A plastic hood on top of a mast protects a camera and a satellite antenna. This part closes the hood from below and holds both.

- Datum: hood's lower rim, mast axis; y forward, z up.
- Rim: ellipse 90 mm wide, from y = 12 to 126. Screw bosses for 2.9 mm screws at (±37, 66) and (0, 116).
- The mast's socket fills 33 × 34 mm round the axis.
- Camera: 29 × 29 × 30 mm, 95 g, with a lens of 28 mm diameter and 34 mm length. M3 threads in its side, 8 and 22 mm behind the lens mount. It looks down, tilted 20° forward, through a pane of 44 × 2 mm centred at y = 80.
- Its plug needs 30 mm behind it.
- Antenna: disc of 60 mm, 40 g, level, above the camera, with its underside no higher than z = 105.
- Rain, sun, jolts of 2 g.
- 12 a year.

A tilted camera, a level antenna and a window in one small space would take several brackets. Printed in PA12 it is one piece, and 12 a year would never pay for a mould.

The base is a 4 mm plate that fills the rim and is notched round the mast's socket. The pane is glued from below into a recess 2 mm deep, over an opening of 38 mm.

A single upright wall, 4 mm thick, stands beside the camera. Two M3 screws hold the camera to it, and the other side stays open for fitting camera and plug. The wall clears the lens by 0.5 mm. The lens mount sits 42 mm from the plate along the tilted axis, which keeps the lens's lowest edge 2.7 mm above the plate's top face.

On top of the wall a shelf of 34 × 32 mm carries the antenna at z = 100. That leaves 31 mm behind the camera for its plug.

The part in build123d (millimetres):

```python
"""Camera carrier. Closes the hood from below, and holds the window, the camera and the satellite antenna."""

import math
from build123d import *

MAST = 25
HOOD_ROWS = ((0, 12, 126, 45), (40, 2, 118, 49), (80, -8, 100, 46), (115, -14, 74, 37), (138, -11, 48, 24), (150, 4, 22, 7))  # height, back, front, half width
CARRIER_T, CARRIER_SCREWS, WINDOW_Y, WINDOW_D = 4, ((-37, 66), (37, 66), (0, 116)), 80, 44
CAMERA, CAMERA_TILT, CAMERA_SEAT, CAMERA_SCREWS = 29, 20, 42, (8, 22)
SHELF_Z = 100
ANTENNA_Y = 49
CLEAR = {3: 3.4, 4: 4.5, 5: 5.5, 6: 6.6, 8: 9, 10: 11}
UP = (Align.CENTER, Align.CENTER, Align.MIN)
DOWN = (Align.CENTER, Align.CENTER, Align.MAX)


def corners(points):
    """(start, middle, end) of each corner of a closed outline. A third number rounds the corner, or chamfers it if negative."""
    out = []
    for before, point, after in zip(points[-1:] + points[:-1], points, points[1:] + points[:1]):
        here, size = Vector(*point[:2]), point[2] if len(point) > 2 else 0
        back, on = (Vector(*before[:2]) - here).normalized(), (Vector(*after[:2]) - here).normalized()
        half = math.acos(max(-1, min(1, back.dot(on)))) / 2
        reach = size / math.tan(half) if size > 0 else -size
        middle = here + (back + on).normalized() * (size / math.sin(half) - size) if size > 0 else None
        out.append((here + back * reach, middle, here + on * reach))
    return out


def outline(points):
    """A face from a closed outline with rounded or chamfered corners."""
    turns, edges = corners(list(points)), []
    for (start, middle, end), following in zip(turns, turns[1:] + turns[:1]):
        if (end - start).length > 1e-6:
            edges.append(Edge.make_line(start, end) if middle is None else Edge.make_three_point_arc(start, middle, end))
        if (following[0] - end).length > 1e-6:
            edges.append(Edge.make_line(end, following[0]))
    face = Face(Wire(edges))
    return face if face.normal_at().Z > 0 else -face


CAMERA_PLACE = Pos(0, WINDOW_Y, 0) * Rot(CAMERA_TILT, 0, 0) * Pos(0, 0, CAMERA_SEAT)

_, back, front, half = HOOD_ROWS[0]
with BuildPart() as carrier:
    with BuildSketch():
        with Locations((0, (back + front) / 2)):
            Ellipse(half, (front - back) / 2)
        Rectangle(2 * MAST, MAST + 10, mode=Mode.SUBTRACT)
        with Locations((0, WINDOW_Y)):
            Circle(WINDOW_D / 2 - 3, mode=Mode.SUBTRACT)
        with Locations(*CARRIER_SCREWS):
            Circle(CLEAR[3] / 2, mode=Mode.SUBTRACT)
    extrude(amount=-CARRIER_T)
    with Locations((0, WINDOW_Y, -CARRIER_T)):
        Cylinder(WINDOW_D / 2 + 0.2, 2, align=UP, mode=Mode.SUBTRACT)
    with BuildSketch(Plane.YZ.offset(CAMERA / 2)):
        add(outline([(ANTENNA_Y - 22, 0), (WINDOW_Y - 18, 0), (WINDOW_Y - 4, CAMERA_SEAT), (ANTENNA_Y + 16, SHELF_Z), (ANTENNA_Y - 16, SHELF_Z)]))
        with Locations(*[tuple((CAMERA_PLACE * Pos(0, 0, z)).position)[1:] for z in CAMERA_SCREWS]):
            Circle(CLEAR[3] / 2, mode=Mode.SUBTRACT)
    extrude(amount=4)
    with Locations((1.5, ANTENNA_Y, SHELF_Z)):
        Box(CAMERA + 5, 32, 3, align=DOWN)

result = carrier.part
```
